Design the piece that joins a robot's shoulder drive to the turret that carries it. z = 0 is the drive housing's end face; +z runs into the drive.

Drive side:
- Output flange: Ø99.96 pilot, face at z = 18.03, twelve M8 threads on Ø84, one 6 mm pin on that circle. It is faced to the measured bearing ring and hub, to leave a 0.03 mm gap that the screws close on flange sealant.
- Hardened steel ring under the M8 screws' heads: Ø65 to Ø103, 4 mm thick.
- Crossed roller bearing: inner ring's face at z = 21, bore 100, to be clamped no farther out than Ø118.
- Rubber lip seal for a Ø160 shaft, z = 0 to 15.
- Cable tube Ø26, bore 22, to be held here.

Turret side:
- Socket Ø146, mouth at z = -1, floor at z = -18, open inside Ø118.
- Two 8 mm pins in the floor on Ø132.
- Twelve radial M10 cone-point set screws at z = -11.

Peak torque 1147 N m, and as much bending from the base's swing. Grease inside, dust outside. 200 a year.

Everything here is round and must run true to one axis, so I turn it, with seal land and bearing pilot in one chucking. Twelve cone points and the drive's screws load it locally; 7075-T6 stands that. The seal's lip runs on the bare aluminium, so wear there is to be tested.

A 20 mm web carries the twelve M8 screws. In front of it a 3 mm rim centres the output flange and presses on the bearing's inner ring. The Ø26 tube has an 18 mm deep seat.

The turret end is a Ø145.9 spigot with a 14 mm wall. Its cone seats lie at z = -10.8, 0.2 mm off the set screws, so tightening wedges the hub onto the socket's floor. I estimate 70 kN in all, to be tested. That face opens only at about 2.1 kN m of bending. The shoulder stops 0.5 mm short of the socket's mouth, so the floor alone seats. Torque puts 1147 / (12 × 0.073) = 1.3 kN on each cone.

The model, in CadQuery:

```python
"""Large hub."""

import math
import cadquery as cq

GAP, FIT, LEAD_IN = 1, 0.04, 0.5  # moving seams; play of a pilot; chamfers
CONE_AT = 10
CONE_DRAW = 0.2

roller = (100, 150, 20, 123.8)  # crossed roller bearing: bore, diameter, width, rollers' circle
flange = (188, 12, 176, 16, 6, 40)  # of the gear case: diameter, thickness, bolt circle, screws, thread, screw length
lip = (5, 6)  # of the bearing ring: thickness, step for the screw heads
output = (84, 12, 8, 45, 6)  # bolt circle, screws, thread, screw length, dowel
seal = (160, 190, 15)  # shaft, housing, width
socket = (146, 17, 14, 12, 10, 25, 8)  # diameter, depth, rim of the hub, radial screws, thread, screw length, dowel
web = 20  # of the hub
tube = (26, 22)  # diameter, bore

RIM = 3
CLEARANCE = {3: 3.4, 4: 4.5, 5: 5.5, 6: 6.6, 8: 9, 10: 11, 12: 13.5}

ring_z = seal[2] + 1 + flange[4] - lip[1]
roller_z = ring_z + lip[0]
out_z = roller_z - RIM  # the hub's face
tube_z = out_z - web + 2


def sliding(d):
    """Radius of a pilot that slides into a bore of d; wide ones need more play."""
    return (d - (FIT if d < 60 else 0.07 if d < 120 else 0.1)) / 2


def eased(points, size=LEAD_IN):
    """A turned outline (radius, z), anticlockwise, with its square outside corners chamfered; a third number is a corner's own chamfer."""
    out = []
    for k, p in enumerate(points):
        here, c = cq.Vector(*p[:2]), p[2] if len(p) > 2 else size
        a = (here - cq.Vector(*points[k - 1][:2])).normalized()
        b = (cq.Vector(*points[(k + 1) % len(points)][:2]) - here).normalized()
        corners = [here - a * c, here + b * c] if a.cross(b).z > 0.99 else [here]
        out += [(round(v.x, 3), round(v.y, 3)) for v in corners]
    return out


spigot, pocket, end = sliding(socket[0]), socket[0] / 2 - socket[2], -GAP - socket[1]
floor = out_z - web
land, neck, pilot, sleeve = seal[0] / 2, roller[3] / 2 - 3, roller[0] / 2, tube[0] / 2 + FIT / 2

# The end that enters the seal is piloted on the output flange. Its rim clamps the bearing's inner ring.
profile = eased([
    (pocket, end), (spigot, end, 1), (spigot, -GAP / 2), (land, -GAP / 2),
    (land, seal[2], 1), (neck, seal[2]), (neck, roller_z), (pilot, roller_z), (pilot, out_z),
    (sleeve, out_z), (sleeve, tube_z), (tube[1] / 2, tube_z, 0.3),
    (tube[1] / 2, floor), (pocket, floor),
])
hub = cq.Workplane("XZ").polyline(profile).close().revolve(360, (0, 0, 0), (0, 1, 0))

# Output screws and their dowel
web_plane = cq.Workplane("XY", origin=(0, 0, floor))
screws = (
    web_plane.polarArray(output[0] / 2, 180 / output[1], 360, output[1])
    .circle(CLEARANCE[output[2]] / 2)
    .extrude(web)
)
output_dowel = (
    cq.Workplane("XY", origin=(0, 0, floor))
    .center(0, output[0] / 2)
    .circle(output[4] / 2)
    .extrude(web)
)
hub = hub.cut(screws).cut(output_dowel)

# Cone seats, which lie short of the set screws, so that these wedge the hub onto the socket's floor
m = socket[4]
r = 3 / 2
tip = m / 2 + r / math.tan(math.radians(118 / 2))
seat = (
    cq.Workplane("XY", origin=(spigot, 0, -GAP - (CONE_AT - CONE_DRAW)))
    .polyline([(1, 0), (1, m / 2), (0, m / 2), (r - m / 2, r), (-m / 2, r), (-tip, 0)])
    .close()
    .revolve(360, (0, 0, 0), (1, 0, 0))
)
for k in range(socket[3]):
    hub = hub.cut(seat.rotate((0, 0, 0), (0, 0, 1), (180 + 360 * k) / socket[3]))

# The socket's two dowels
dowel, depth = socket[6], 8
core = (dowel - 0.2) / 2
drill_depth = depth + 1
point = drill_depth + core / math.tan(math.radians(140 / 2))
for x in (pocket + socket[2] / 2, -pocket - socket[2] / 2):
    hub = hub.cut(
        cq.Workplane("XZ", origin=(x, 0, end))
        .polyline([(0, 0), (dowel / 2, 0), (dowel / 2, depth), (core, depth), (core, drill_depth), (0, point)])
        .close()
        .revolve(360, (0, 0, 0), (0, 1, 0))
    )

result = hub
```
